- An M8 inductive sensor reads the position of a gripper jaw from this piece.
- Positions are from the top edge of the jaw's end face, at its middle.
- Sensor: looks squarely at the end face, centred 17 mm down.
- Fixing: two M4 × 10 button-head screws, 4.55 mm either side, 3.4 mm down; the jaw has 6.5 mm of thread.
- The jaw's end is 13.94 × 11.36 mm. It moves from 30.7 to 26.8 mm from the gripper's axis, past a round body of 25.4 mm radius.
- The wrist plate is 34 mm down.
- On the plus side an air fitting comes within 9 mm of the jaw's centre line.
- Load: its own inertia, 0.05 s a stroke. Oil mist.
- Needed: 400 a year.

An inductive sensor sees steel best, so this is a plain S235 plate, milled from flat bar and zinc plated against rust.

The sensor looks below the jaw, so the plate hangs down to 24.2 mm. That covers the 8 mm sensor face with 3 mm to spare at the bottom and stays well above the wrist. The top edge lies 0.3 mm under the jaw's top, which keeps that face free.

It runs from −9.7 to +7.7 mm across. The 1 mm offset takes it away from the air fitting and still covers the sensor on both sides.

At 5 mm thick, it leaves 5 mm of each screw in the jaw. Its flat back stays 1.4 mm clear of the body when the jaw is closed. The outer edges have 0.3 mm chamfers for handling.

The part in CadQuery (millimetres):

```python
"""Plain flag."""

import cadquery as cq

M4_CLEAR = 4.3
EDGE = 0.3
END_Y = 4.55
END_SCREW_Z = -3.4
FLAG_TOP = -0.3
PLAIN_FLAG_Y, PLAIN_FLAG_BOTTOM, PLAIN_FLAG_T = (-9.7, 7.7), -24.2, 5


def plain_flag_outline():
    """As (y, z)."""
    near, far = PLAIN_FLAG_Y
    return [(near, PLAIN_FLAG_BOTTOM), (far, PLAIN_FLAG_BOTTOM), (far, FLAG_TOP), (near, FLAG_TOP)]


result = (
    cq.Workplane("YZ")
    .polyline(plain_flag_outline())
    .close()
    .extrude(PLAIN_FLAG_T)
    .faces(">X")
    .chamfer(EDGE)
    .cut(
        cq.Workplane("YZ")
        .pushPoints([(END_Y, END_SCREW_Z), (-END_Y, END_SCREW_Z)])
        .circle(M4_CLEAR / 2)
        .extrude(PLAIN_FLAG_T)
    )
)
```
